- Couples the two joints of a robot finger, so that the outer one bends with the inner one.
- Datum: the inner hinge, with the straight finger along x.
- Pin on the knuckle: (−3.83, 3.21).
- Pin on the outer finger piece: (37.46, −3.54).
- Both pins are shoulder screws, 4 mm in diameter with 7 mm heads. Each stands on a boss, 2 mm proud of the finger's side, and leaves 1.7 mm between the boss and the head.
- Load: up to about 270 N, mostly pushing, with the finger curled.
- The inner joint swings through 100°. Play shows at the fingertip.
- Open to dust and hands; no regular oiling.
- Yearly need: 80.

The pins fix the distance between the eyes at 41.84 mm. What remains is a flat strut that mustn't buckle. In 1.5 mm stainless sheet, 4.6 mm wide, Euler's buckling load is π² × 193,000 × 1.29 / 41.84² = 1,400 N. That would be 203 MPa, about the 205 MPa at which 304 yields, so Johnson's formula applies: 6.9 × 205 × (1 − 205 / (4 × 203)) = 1,060 N, about four times the push. The sheet leaves 0.2 mm of side play under the screw heads, so the link turns freely.

The eyes are 7 mm across, like the heads. Beside the 4.03 mm hole, 1.5 mm of metal remains on each side, and 270 N stresses it by 270 / 4.46 = 61 MPa.

The outline is laser-cut. The holes are drilled and reamed in a jig, because a cut edge would be too rough for a bearing and their distance sets the finger's angle. 304 needs no coating that could wear off in the eyes. Tumbling takes off the sharp edges.

The model, in build123d:

```python
"""Finger link. The origin is the centre of the knuckle's eye, not the inner hinge; x runs to the other eye, and z = 0 is the face toward the finger."""

import math
from functools import cache
from typing import NamedTuple
from build123d import *

PITCH = {2: 0.4, 2.5: 0.45, 3: 0.5, 4: 0.7, 5: 0.8, 6: 1.0, 16: 1.5}
TAP_DRILL = {2: 1.6, 2.5: 2.05, 3: 2.5, 4: 3.3, 5: 4.2, 6: 5.0, 16: 14.5}
RUN = 0.03
REAM_RUN_OUT = 1
KNUCKLE_W = 16
PROXIMAL = 41
LINK_R, LINK_ANGLES, LINK_T, LINK_W, LINK_EYE, LINK_BOSS = 5, (140, -135), 1.5, 4.6, 7, (6, 2)
LINK_SHOULDER = (4, 1.7)
CUT = Mode.SUBTRACT


class Drilled(NamedTuple):
    """A line of the hole table. The hole runs from its place along that place's -z."""
    place: Location
    d: float
    depth: float
    kind: str  # drill, flat, ream or tap
    blind: bool
    sink: float


HOLE_TABLE = []


def half_section(contour):
    """The sketch of a turned piece from its (radius, z) corners; a third number is the radius of an arc to that corner."""
    with BuildSketch(Plane.XZ) as sketch:
        with BuildLine():
            for a, b in zip(contour, [*contour[1:], contour[0]]):
                RadiusArc(a[:2], b[:2], b[2]) if len(b) > 2 else Line(a[:2], b[:2])
        make_face()
    return sketch.sketch


@cache
def spun(*contour):
    with BuildPart() as body:
        revolve(half_section(contour), Axis.Z)
    return body.part


def core_drill(d, kind):
    return TAP_DRILL[d] if kind == "tap" else round(d - 0.15, 1) if kind == "ream" else d


def run_out(d, kind):
    return 2 * PITCH[d] if kind == "tap" else REAM_RUN_OUT if kind == "ream" else 0


def holes(places, d, depth, kind="drill", blind=False, sink=0):
    """Cuts holes and enters them in the hole table. A blind thread or reamed hole has its drill's run-out below it; sink is a countersink's diameter."""
    r, core = d / 2, core_drill(d, kind) / 2
    end = -depth - (run_out(d, kind) if blind else 0)
    contour = [(0, 0), *([(sink / 2, 0), (r, r - sink / 2)] if sink else [(r, 0)]), (r, -depth)]
    contour += [(core, -depth), (core, end)] if end < -depth else []
    form = spun(*contour, (0, end - (0.6 * core if blind and kind != "flat" else 0)))
    add([at * form for at in places], mode=CUT)
    HOLE_TABLE.extend(Drilled(at, d, depth, kind, blind, sink) for at in places)


def link_pin_at(k):
    """Where the coupling link is pinned on the knuckle (0) and on the middle phalanx (1)."""
    a = math.radians(LINK_ANGLES[k])
    return Pos(LINK_R * math.cos(a), LINK_R * math.sin(a), KNUCKLE_W / 2 + LINK_BOSS[1])


LINK_LEN = (Pos(PROXIMAL, 0, 0) * link_pin_at(1)).position.sub(link_pin_at(0).position).length

with BuildPart() as link:
    with BuildSketch():
        SlotCenterPoint((LINK_LEN / 2, 0), (0, 0), LINK_W)
        with Locations((0, 0), (LINK_LEN, 0)):
            Circle(LINK_EYE / 2)
    extrude(amount=LINK_T)
    holes([Pos(x, 0, LINK_T) for x in (0, LINK_LEN)], LINK_SHOULDER[0] + RUN, LINK_T, "ream")

result = link.part
```
